The bulk of a 450 W passive server heatsink is a stack of full-length fins at 1.6 mm pitch, each shedding about 10 W to air that runs along x, and 580,000 of them are needed a year. Eight 6 mm heat pipes cross each fin and are soldered to it: measured from the middle and from the top of the nickel-plated base, those at (±6, 24.5), (±18, 46.5) and (±54.4, 46.5) are pushed in from behind, and those at (±34.5, 38.5) from the front. The fin's foot is soldered to the base, the stack has to hold together before that and be closed on top, and there is room for 140 mm of length and 59 mm of height.

Eight pipes feed the fin at three heights, so thin aluminium is enough: 0.3 mm of 1050-H14, stamped in a progressive die from nickel-plated strip. It leaves 1.3 mm of every 1.6 mm pitch open to the air. The fin is 126.8 mm long, 9 mm beyond the outermost pipes, and 57.5 mm high.

Every pipe has a 6.1 mm bore with a collar 0.75 mm high. Six collars point forward and the two at ±34.5 point rearward, so each pipe enters at a flared mouth and not against a cut edge. They fit in the 1.3 mm gap between fins. A keyhole above each pipe lets a needle lay solder paste on it.

The long edges are folded to butt on the next fin, which sets the pitch, closes the roof and makes a solderable foot. Four locks at the roof and four at the foot join each fin to the next in the die, so none is handled loose.

The part in FreeCAD (millimetres):

```python
"""Main fin."""

from math import sqrt
import FreeCAD as App
import Part
from FreeCAD import Vector

WIDTH = 126.8
HEIGHT = 64
STUD_X = 34.5
BORE = 6.1
LOW_X, MID_X, END_X = 6, 18, 54.4
LOW_Z, HIGH_Z, FRONT_PIPE_Z = 31, 53, 45
BASE_T = 6.5
FIN_T, FIN_PITCH, FIN_BEND, FIN_CORNER = 0.3, 1.6, 0.3, 2
FIN_H, FOLD = HEIGHT - BASE_T, FIN_BEND + FIN_T
FLANGE = FIN_PITCH + FOLD - sqrt(FOLD ** 2 - FIN_BEND ** 2)  # it butts on the next fin's fold
PASTE_D, PASTE_UP = 2, 4.85  # keyhole in every fin: a needle lays solder paste on the pipe
COLLAR_H = 0.75
TIE_W, TIE_CUT = 14, 0.2  # the cut that frees a fin from its strip leaves a band along each air face
FOOT_TRACK_X = 12
TRACK_W, TRACK_SINK, TRACK_RELIEF = 4, 0.5, 0.3
STRAP_W, LOOP_W, LOOP_L = 3.2, 2, 2.65
TONGUE_W, EYE_W, EYE_L, WINDOW_W, WINDOW_L = 0.9, 1.1, 2.25, 2.2, 1.1
Y_AXIS = Vector(0, 1, 0)


def both(*places):
    """Each (x, z) and its mirror image."""
    return [(s * x, z) for x, z in places for s in (-1, 1)]


PIPES = both((LOW_X, LOW_Z - BASE_T), (MID_X, HIGH_Z - BASE_T), (END_X, HIGH_Z - BASE_T))
FRONT_PIPES = both((STUD_X, FRONT_PIPE_Z - BASE_T))
ROOF = [-END_X, -MID_X, MID_X, END_X]
FOOT = [-END_X, -FOOT_TRACK_X, FOOT_TRACK_X, END_X]


def fold(x0, x1, reach):
    """A fin's edge, folded toward the next fin."""
    outer, inner = FOLD - FOLD * sqrt(0.5), FOLD - FIN_BEND * sqrt(0.5)
    a, b = Vector(x0, 0, FOLD), Vector(x0, FOLD, 0)
    c, d = Vector(x0, reach, 0), Vector(x0, reach, FIN_T)
    e, f = Vector(x0, FOLD, FIN_T), Vector(x0, FIN_T, FOLD)
    profile = [
        Part.Arc(a, Vector(x0, outer, outer), b),
        Part.LineSegment(b, c),
        Part.LineSegment(c, d),
        Part.LineSegment(d, e),
        Part.Arc(e, Vector(x0, inner, inner), f),
        Part.LineSegment(f, a),
    ]
    wire = Part.Wire([curve.toShape() for curve in profile])
    return Part.Face(wire).extrude(Vector(x1 - x0, 0, 0))


def collars():
    """Each points the way its pipe is pushed in, so that the pipe meets the flared mouth."""
    r, reach = BORE / 2, FIN_T + COLLAR_H
    points = [(r + FIN_T, 0), (r + FIN_T, reach), (r, reach), (r, FIN_T), (r + FIN_T, 0)]
    profile = Part.Face(Part.makePolygon([Vector(x, y, 0) for x, y in points]))
    rearward = profile.revolve(Vector(0, 0, 0), Y_AXIS, 360)
    forward = rearward.rotated(Vector(0, 0, 0), Vector(1, 0, 0), 180).translated(Vector(0, FIN_T, 0))
    return [
        collar.translated(Vector(x, 0, z))
        for collar, places in ((forward, PIPES), (rearward, FRONT_PIPES))
        for x, z in places
    ]


def closed_lock():
    def span(width, length):
        return Part.makeBox(width, length, FOLD, Vector(-width / 2, 0, 0))

    strap = fold(-STRAP_W / 2, STRAP_W / 2, LOOP_L)
    return (
        span(STRAP_W, FLANGE)
        .fuse(span(LOOP_W, LOOP_L))
        .cut(span(WINDOW_W, WINDOW_L))
        .cut(span(EYE_W, EYE_L))
        .fuse(span(TONGUE_W, FOLD))
        .common(strap)
        .fuse(Part.makeBox(STRAP_W, FIN_T, TRACK_RELIEF, Vector(-STRAP_W / 2, 0, FOLD)))
        .removeSplitter()
    )


def flanges(tracks, end):
    """From x to x: what locks leave of the foot or the roof."""
    ends = sorted([-end, end] + [t + s * TRACK_W / 2 for t in tracks for s in (-1, 1)])
    return list(zip(ends[::2], ends[1::2]))


def plate_box(x, z, width, height):
    """A box as thick as the fin, centred on (x, z)."""
    return Part.makeBox(width, FIN_T, height, Vector(x - width / 2, 0, z - height / 2))


def keyhole(x, z):
    """A slot from the pipe's axis upward."""
    r, y, top = PASTE_D / 2, -FIN_PITCH, z + PASTE_UP
    a, b = Vector(x + r, y, z), Vector(x + r, y, top)
    c, d = Vector(x - r, y, top), Vector(x - r, y, z)
    profile = [
        Part.LineSegment(a, b),
        Part.Arc(b, Vector(x, y, top + r), c),
        Part.LineSegment(c, d),
        Part.Arc(d, Vector(x, y, z - r), a),
    ]
    wire = Part.Wire([curve.toShape() for curve in profile])
    return Part.Face(wire).extrude(Vector(0, 2 * FIN_PITCH, 0))


pipes = PIPES + FRONT_PIPES
lock = closed_lock().translated(Vector(0, 0, TRACK_SINK))

part = plate_box(0, FIN_H / 2, WIDTH, FIN_H - 2 * FOLD)
top_corners = [e for e in part.Edges if e.Length < FIN_CORNER and e.CenterOfMass.z > FIN_H / 2]
part = part.makeFillet(FIN_CORNER, top_corners)

plate_cuts = [
    plate_box(x, z, TRACK_W, 2 * (FOLD + TRACK_SINK + TRACK_RELIEF))
    for x, z in [(x, 0) for x in FOOT] + [(x, FIN_H) for x in ROOF]
]
ties = [plate_box(x, z, 2 * TIE_CUT, TIE_W) for x, z in both((WIDTH / 2, FIN_H / 2))]
bores = [Part.makeCylinder(BORE / 2 + FIN_T, FIN_T, Vector(x, 0, z), Y_AXIS) for x, z in pipes]
part = part.cut(plate_cuts + ties + bores)

pieces = collars()
for tracks, end, turn in ((FOOT, WIDTH / 2, 0), (ROOF, WIDTH / 2 - FIN_CORNER, 180)):
    folded = [fold(x0, x1, FLANGE) for x0, x1 in flanges(tracks, end)]
    folded += [lock.translated(Vector(x, 0, 0)) for x in tracks]
    pieces += [piece.rotated(Vector(0, 0, FIN_H / 2), Y_AXIS, turn) for piece in folded]
part = part.multiFuse(pieces).removeSplitter()

keyholes = [keyhole(x, z) for x, z in pipes]

result = part.cut(keyholes).removeSplitter()
Part.show(result)
```
